At the end of a robot's wrist, one part joins the last joint to the tool housing and carries a circuit board with lamps; 1,500 a year. Heights run from the joint's face toward the tool, and angles counterclockwise as seen from the joint. At 0 the joint, 77 mm across, brings a 44 mm pilot 3 mm long, eight M3 screws on a 63 mm circle from 0°, reaching 7 mm in, and a free hole for a 3 mm pin at 15°. A translucent gasket, 70.2 mm inside, fills 8 to 12 mm. The tool housing starts at 12 mm with a 70 mm bore 3 mm deep; its eight M3 screws lie in line with the joint's and reach back to 9 mm, and it has a close hole for a 2.5 mm pin on the same circle at 188.5°. Both pins are pressed 5 mm into this part. The board, 56 mm across, rests at 8 mm on four M2 screws on a 50.4 mm circle from 0°, beside an M3 earth post at 25 mm radius and −45°. Its lamps must light the gasket all round. A zero mark in the part's rim at 22.5° meets the one on the joint's housing. A brake stop twists the part with 35 N m.

Both sets of M3 screws lie on one circle, so eight threads tapped right through the 15 mm part serve both. Seven millimetres of screw enter from the joint and six from the tool, with 2 mm between their tips.

It is turned from heavy 6061 tube. A shoulder 77 mm across and 8 mm high continues the joint's outline and backs the gasket. Below it a 69.96 mm spigot centres gasket and tool housing. The 57 mm bore inside the spigot clears the board, which rests on the shoulder's underside.

Light gets out through eight windows, 10 mm wide, milled between the threads. They start 0.5 mm below the board's seat, so the seat stays whole. About 15 mm of rib remains round each thread. The part stays bare, so its contact faces conduct.

CAD program (OpenSCAD, mm):

```openscad
// Tool ring. The joint's face is at z = 0 and the tool lies toward -z, so the brief's heights are negative here.

$fn = 96;
eps = 0.01;

d = 77;
pilot = 44;
m = 3;
n = 8;
pcd = 63;
dowel = 3;

MARK = [2, 2.5, 0.6];  // zero marks: width, length, depth
LEAD_IN = 0.5;
PLAY = 0.04;  // of a pilot, on its diameter
PILOT = 3;  // length of each pilot
DOWEL_LENGTH = 8;
DOWEL_OUT = 3;
PIN_TIGHT = 0.02;
PILLAR_M = 3;
DRILL_POINT = 140;

TOOL_RING = 8;
LIGHT_RING = 4;
TOOL_SEAT = 70;
TOOL_ROOM = 57;
TOOL_SPIGOT = TOOL_RING + LIGHT_RING + PILOT;
TOOL_DOWEL = 2.5;
TOOL_DOWEL_AT = 188.5;
TOOL_POST_AT = 45;
TOOL_POST_R = 25;
WINDOW = 10;
WINDOW_FLOOR = 8.5;
TOOL_BOARD_PCD = 50.4;
BOARD_M = 2;
BOARD_PITCH = 0.4;
BOARD_THREAD = 5.2;
BUTTON_AT = 22.5;

// Places on a bolt circle; each one's z points out of the face.
module ring_of(count, pcd, z, start = 0, down = false) {
    for (k = [0 : count - 1])
        rotate([0, 0, start + 360 / count * k])
            translate([pcd / 2, 0, z])
                rotate([down ? 180 : 0, 0, 0])
                    children();
}

function xy(p) = [p[0], p[1]];
function toward(a, b, length) = a + (b - a) / norm(b - a) * length;

// An outline of (r, z) points; a third number chamfers that corner.
function chamfered(corners) = [
    for (k = [0 : len(corners) - 1])
        let (
            count = len(corners),
            corner = corners[k],
            here = xy(corner),
            before = xy(corners[(k + count - 1) % count]),
            after = xy(corners[(k + 1) % count])
        )
        each len(corner) > 2
            ? [toward(here, before, corner[2]), toward(here, after, corner[2])]
            : [here]
];

function tenth(x) = round(x * 10) / 10;

module through_hole(d, depth) {
    translate([0, 0, -depth - eps])
        cylinder(d = d, h = depth + 2 * eps);
}

// A blind hole with the drill that goes before its tap or reamer.
module blind_hole(d, depth, drill_d, drill_depth) {
    rotate_extrude()
        polygon([
            [0, eps], [d / 2, eps], [d / 2, -depth],
            [drill_d / 2, -depth], [drill_d / 2, -drill_depth],
            [0, -drill_depth - drill_d / 2 / tan(DRILL_POINT / 2)]
        ]);
}

module tapped(d, depth, pitch) {
    blind_hole(d, depth, tenth(d - pitch + 0.01), depth + 1.6 * pitch);
}

module reamed(d, depth) {
    blind_hole(d, depth, tenth(d - 0.2), depth + 0.6);
}

// The face that carries a joint or a link: a ring of threads and a dowel hole.
module mount_holes() {
    ring_of(n, pcd, 0)
        through_hole(m, TOOL_SPIGOT);
    ring_of(1, pcd, 0, 120 / n)
        reamed(dowel - PIN_TIGHT, DOWEL_LENGTH - DOWEL_OUT);
}

module zero_mark() {
    ring_of(1, d + MARK[0] - 2 * MARK[2], 0, BUTTON_AT)
        translate([0, 0, -MARK[1]])
            cylinder(d = MARK[0], h = MARK[1] + eps);
}

module tool_ring_outline() {
    r = d / 2;
    bore = pilot / 2;
    seat = (TOOL_SEAT - PLAY) / 2;
    room = TOOL_ROOM / 2;
    polygon(chamfered([
        [room, -TOOL_SPIGOT],
        [seat, -TOOL_SPIGOT, LEAD_IN],
        [seat, -TOOL_RING],
        [r, -TOOL_RING, LEAD_IN],
        [r, 0, 0.3],
        [bore, 0, LEAD_IN],
        [bore, -TOOL_RING, 0.3],
        [room, -TOOL_RING]
    ]));
}

module tool_ring_holes() {
    mount_holes();
    zero_mark();
    // board screws
    ring_of(4, TOOL_BOARD_PCD, -TOOL_RING, down = true)
        tapped(BOARD_M, BOARD_THREAD, BOARD_PITCH);
    // the earth post's foot
    ring_of(1, 2 * TOOL_POST_R, 0, -TOOL_POST_AT)
        through_hole(PILLAR_M, TOOL_RING);
    // clocks the flange to the ring
    ring_of(1, pcd, -TOOL_SPIGOT, TOOL_DOWEL_AT, down = true)
        reamed(TOOL_DOWEL - PIN_TIGHT, DOWEL_LENGTH - DOWEL_OUT);
}

difference() {
    rotate_extrude($fn = 240)
        tool_ring_outline();
    // the lamps shine out through these
    for (k = [0 : 3])
        rotate([0, 0, BUTTON_AT + 45 * k])
            translate([-d / 2, -WINDOW / 2, -WINDOW_FLOOR - TOOL_SPIGOT])
                cube([d, WINDOW, TOOL_SPIGOT]);
    tool_ring_holes();
}
```
